- Shuts the battery bay of a toy aircraft; opened for every charge, by an adult with a screwdriver.
- Datum: underside of the bay's rim, z up, y aft.
- Mouth: x ±9.6, y −32 to 30, with a rim 0.9 wide.
- Rear sill: top at z 1.0, y 30 to 33.3. Above it there is free height up to the cell.
- Front: brass M2 insert at (0, −27.8), lower face at z 2.05.
- Screw: M2 × 4 with a neck 1.4 × 1.6 under a 3.5 × 1.3 head. It must stay in the door.
- Cell: 16 wide, underside at z 3.15, front at y 6, pressed down by foam. Its taped front end begins at z 3.95, and its leads leave at z 7.
- A connector, 6.2 wide, lies loose at y −18 to −7.
- Hard landing: the cell pushes outward with about 20 N.
- 100,000 a year.

Held only at its two ends, 58 mm apart, a flat 0.75 mm plate would simply bow open. I turn it into a tray with edge ribs 5.75 mm high and 0.9 mm thick. The section rises from 0.74 to about 95 mm⁴, so 20 N at mid-span bends PP by about 0.65 mm.

At the rear a tongue 13 mm wide and 1.3 mm thick laps the sill by 3 mm. At the front a collar 1.2 mm thick has a 1.6 mm hole. The M2 thread is driven through it once, and after that the neck turns freely and the screw cannot fall out. Its head sits in a recess, clear of the floor.

Two rails carry the cell, and a cross rib ahead of it stops it sliding forward. That rib ends at z 5.75, so it laps the cell's taped end by 1.8 mm and the leads pass above. Between this rib and the collar the floor stays flat for the connector.

CAD program (build123d, mm):

```python
"""Battery door. The underside of the bay's rim, z 0 in the brief, lies at z 26.25 here (BELLY_Z); x and y are the brief's."""

import math
from functools import cache
from build123d import *

DRAFT = 1
SLIP = 0.1  # clearance a side between mouldings
LOW, HIGH = 20, 66  # a prism's default ends, below and above the door
LUG_Z = 27
CELL_FRONT = 6
CELL_Z = 29.4
CELL_END_PLAY = 0.5
BELLY_WALL, BAY_WALL = 0.75, 0.9  # the door's floor, and the bay's rim
BELLY_Z = LUG_Z - BELLY_WALL
BAY_HALF, BAY_FRONT, BAY_REAR = 9.6, -32, 30
SILL_T = 1
DOOR_Z, DOOR_GAP, DOOR_RIB_T, DOOR_RIB_Z, DOOR_RAIL_X = BELLY_Z - BELLY_WALL, 0.25, 0.9, 32, 4.5
TONGUE_W, TONGUE_L, TONGUE_T, TONGUE_Z = 13, 3, 1.3, BELLY_Z + SILL_T + SLIP
DOOR_SCREW_Y = -27.8
DOOR_BOSS_D = 5.6
DOOR_SEAT_Z = 27.1
DOOR_COLLAR_T = 1.2
DOOR_HOLE = 1.6
DOOR_SCREW = dict(thread=2, pitch=0.4, length=4, neck=(1.4, 1.6), head=(3.5, 1.3))  # M2; driven once through the door's hole, it stays there by its neck
INSERT_Z = DOOR_SEAT_Z + DOOR_COLLAR_T


def lean(height, angle=DRAFT):
    return height * math.tan(math.radians(angle))


def inset(points, by):
    """The polygon moved inward by one distance, or by one for each edge."""
    ring = [Vector(p) for p in points]
    edges = list(zip(ring, ring[1:] + ring[:1]))
    hand = math.copysign(1, sum(a.cross(b).Z for a, b in edges))
    normals = [Vector(a.Y - b.Y, b.X - a.X).normalized() * hand for a, b in edges]
    by = by if isinstance(by, list) else [by] * len(ring)
    moved = []
    for k, p in enumerate(ring):
        m, n = normals[k - 1], normals[k]
        det = m.cross(n).Z
        shift = n * by[k] if abs(det) < 1e-6 else Vector(by[k - 1] * n.Y - by[k] * m.Y, by[k] * m.X - by[k - 1] * n.X) / det
        moved.append((p.X + shift.X, p.Y + shift.Y))
    return moved


def rectangle(x, y, width, length):
    return [(x + a * width / 2, y + b * length / 2) for a, b in ((-1, -1), (1, -1), (1, 1), (-1, 1))]


def prism(points, z0=LOW, z1=HIGH, draft=0, level=38):
    """An upright prism that has the given outline at level, and narrows upward by the draft (one, or one for each edge)."""
    drafts = draft if isinstance(draft, list) else [draft] * len(points)
    wires = [Wire.make_polygon([(*p, z) for p in inset(points, [lean(z - level, a) for a in drafts])]) for z in (z0, z1)]
    return Solid.make_loft(wires, ruled=True) if any(drafts) else Solid.extrude(Face(wires[0]), (0, 0, z1 - z0))


def turned(profile, x=0, y=0):
    """A polygon in r and z, revolved about the upright through x, y."""
    return Pos(x, y) * Solid.revolve(Face(Wire.make_polygon([(r, 0, z) for r, z in profile])), 360, Axis.Z)


def span(half, y0, y1):
    """A rectangle about the centre line."""
    return rectangle(0, (y0 + y1) / 2, 2 * half, y1 - y0)


@cache
def make_battery_door():
    half, front, rear, stop = BAY_HALF - DOOR_GAP, BAY_FRONT + DOOR_GAP + SLIP, BAY_REAR - DOOR_GAP, CELL_FRONT - CELL_END_PLAY
    rib = lambda plan, top: prism(plan, BELLY_Z, top, DRAFT / 2, (BELLY_Z + top) / 2)
    with BuildPart() as door:
        with BuildSketch(Plane.XY.offset(DOOR_Z)) as plate:
            Polygon(*span(BAY_HALF + BAY_WALL, BAY_FRONT - BAY_WALL, rear), align=None)
            fillet(plate.vertices().group_by(Axis.Y)[0], 1)
        extrude(amount=BELLY_WALL)
        # edge ribs beside the cell, a stop ahead of it, and two rails under it
        add(rib(span(half, front, rear - SLIP), DOOR_RIB_Z) - prism(span(half - DOOR_RIB_T, front + DOOR_RIB_T, BAY_REAR), BELLY_Z, HIGH, -DRAFT / 2, CELL_Z))
        add(rib(span(half - 0.3, stop - DOOR_RIB_T, stop), DOOR_RIB_Z))
        add([rib(rectangle(x, (stop + rear) / 2 - 0.3, DOOR_RIB_T, rear - stop), CELL_Z) for x in (-DOOR_RAIL_X, DOOR_RAIL_X)])
        # the tongue reaches over the sill
        add(prism(span(half - 0.3, rear - 1, rear), BELLY_Z, TONGUE_Z + TONGUE_T))
        with BuildSketch(Plane.YZ):
            tip = BAY_REAR + TONGUE_L
            Polygon((rear, TONGUE_Z), (tip - 0.5, TONGUE_Z), (tip, TONGUE_Z + 0.4), (tip, TONGUE_Z + TONGUE_T), (rear, TONGUE_Z + TONGUE_T), align=None)
        extrude(amount=TONGUE_W / 2, both=True)
        # collar of the captive screw, tied to the ribs
        with BuildSketch(Plane.XY.offset(BELLY_Z)):
            with Locations((0, DOOR_SCREW_Y)):
                Circle(DOOR_BOSS_D / 2)
                Rectangle(2 * half - 0.6, 1)
                Rectangle(DOOR_BOSS_D - 2, DOOR_SCREW_Y - front - 0.3, align=(Align.CENTER, Align.MAX))
        extrude(amount=INSERT_Z - BELLY_Z)
        recess = DOOR_SCREW["head"][0] / 2 + 0.2
        add(turned([(0, DOOR_Z), (recess + 0.1, DOOR_Z), (recess, DOOR_SEAT_Z), (DOOR_HOLE / 2, DOOR_SEAT_Z), (DOOR_HOLE / 2, INSERT_Z), (0, INSERT_Z)], 0, DOOR_SCREW_Y), mode=Mode.SUBTRACT)
    return door.part


result = make_battery_door()
```
